In each forearm of a tray-carrying robot runs a level steel tube, and the tray rests on a small steel plate above it. This part bridges the two.
- Tube: 22 mm outside diameter. Its front end is 37 mm ahead of the tray's middle.
- Plate: underside 24.8 mm above the tube's axis, 120 mm long fore and aft. Its middle lies 22 mm inboard of the tube and level with the tray's middle.
- A plastic hand slides over the tube from the front afterwards. It has a 12 mm wide slot over the tube, closed at the tube's front end.
- Load: 98 N down on the plate's middle, when all dishes stand over one hand.
- 100 a year.

With the tube's top 11 mm above its axis, 13.8 mm is left up to the plate. An upright strip of mild steel fills that height and is welded to both.

The hand's slot decides the thickness. At 4 mm, the strip and a weld bead on each side still pass through 12 mm.

The load sits 22 mm to one side, so it bends the strip sideways: 98 × 22 = 2,160 N mm. Over a length of 66 mm the section modulus is 66 × 4² / 6 = 176 mm³, which gives 12 MPa. That leaves plenty for shocks and for weld quality.

The 66 mm is centred under the tray, so the front end stops 4 mm short of the tube's end and the hand can close over it. The shape is a plain rectangle, laser-cut, with no holes.

CAD program (CadQuery, mm):

```python
"""Tray web, drawn lying flat: x runs fore and aft, y up and z across the robot. The origin is the middle of one face.

FOREARM_Z (the tube's axis) and TRAY_TOP are heights above the floor.
"""

import cadquery as cq

FOREARM_Z = 1052
TRAY_DEEP = 30
TRAY_TOP = 1115
TRAY_WALL = 3.2
TRAY_UNDER = TRAY_TOP - TRAY_DEEP - TRAY_WALL
CORE_D = 22
TRAY_PLATE_T = 3
TRAY_PAD_T = 2
WEB_L = 66
WEB_T = 4
TRAY_PLATE_Z = TRAY_UNDER - TRAY_PAD_T - TRAY_PLATE_T
WEB_H = TRAY_PLATE_Z - FOREARM_Z - CORE_D / 2

result = cq.Workplane("XY").box(WEB_L, WEB_H, WEB_T, centered=(True, True, False))
```
